The base of a benchtop wafer bonder holds mains wiring and air lines. This cover closes its front, on the operator's side.

- The opening is 92 mm high, from the lower edge of the two side walls up to the underside of the deck. The walls are 25 mm thick and measure 450 mm over their outer faces.
- The deck overhangs the walls' front ends by 3 mm. The cover may not stand out past it.
- Each wall's end has one M5 thread on its middle line, 46 mm above the lower edge, so the two are 425 mm apart.
- No live part may be within reach once the cover is on.
- A push of 30 N at the middle may bend it by 2 mm at most.
- It is wiped with isopropanol.
- 25 are needed a year.

Only two screws hold the cover, 425 mm apart, so bending decides the thickness. A 3 mm sheet, 91.5 mm high, has I = 91.5 × 3³ / 12 = 206 mm⁴. At 30 N it bends 30 × 425³ / (48 × 200,000 × 206) = 1.2 mm. A 2 mm sheet would bend 3.9 mm, which is too much. With 3 mm the face also comes flush with the deck.

The height of 91.5 mm leaves 0.5 mm under the deck, so the panel goes in without forcing. At 450 mm wide it covers the ends of both walls. The two 5.5 mm holes give the M5 screws some play. There are no other openings, and the 0.5 mm gap under the deck keeps out fingers and even a 1 mm wire, so no live part is within reach.

I cut it by laser from 304 sheet, which needs no tool for 25 pieces a year. Satin stainless needs no coating that isopropanol could attack.

The model, in build123d:

```python
"""Front panel, drawn lying flat: y runs up from the walls' lower edge, and z = 0 lies on the walls' ends."""

from build123d import *

UP = (0, 0, 1)
SIDES = (-1, 1)
MIDDLE = [(0, 0)]
CUT = Mode.SUBTRACT


def both_sides(points):
    return [(side * x, y) for side in SIDES for x, y in points]


CLEAR = {2: 2.4, 2.5: 2.9, 3: 3.4, 4: 4.5, 5: 5.5, 6: 6.6, 8: 9}
BASE_W = 450
BASE_Z = 50
DECK_Z = 160
DECK_T, WALL_T, PANEL_T = 18, 25, 3
WALL_H = DECK_Z - DECK_T - BASE_Z
WALL_X = (BASE_W - WALL_T) / 2


def disc(d, z0, z1, at=MIDDLE, mode=Mode.ADD):
    with Locations(*at), Locations((0, 0, (z0 + z1) / 2)):
        Cylinder(d / 2, abs(z1 - z0), mode=mode)


def bore(d, z0, z1, at=MIDDLE):
    disc(d, z0, z1, at, CUT)


def prism(points, z0, z1, at=MIDDLE, r=0, mode=Mode.ADD):
    """An outline with corners of radius r, extruded from z0 to z1."""
    with BuildSketch(Plane.XY.offset(min(z0, z1))) as outline:
        Polygon(*points, align=None)
        if r:
            fillet(outline.vertices(), r)
    solid = extrude(outline.sketch, abs(z1 - z0), dir=UP, mode=Mode.PRIVATE)
    with Locations(*at):
        add(solid, mode=mode)


def block(xs, ys, z0, z1, at=MIDDLE, r=0, mode=Mode.ADD):
    """A box; xs and ys are each a pair of limits, or a width about the middle."""
    (x0, x1), (y0, y1) = (s if isinstance(s, tuple) else (-s / 2, s / 2) for s in (xs, ys))
    prism([(x0, y0), (x1, y0), (x1, y1), (x0, y1)], z0, z1, at, r, mode)


with BuildPart() as panel:
    block(BASE_W, (0, WALL_H - 0.5), 0, PANEL_T)
    bore(CLEAR[5], 0, PANEL_T, both_sides([(WALL_X, WALL_H / 2)]))

result = panel.part
```
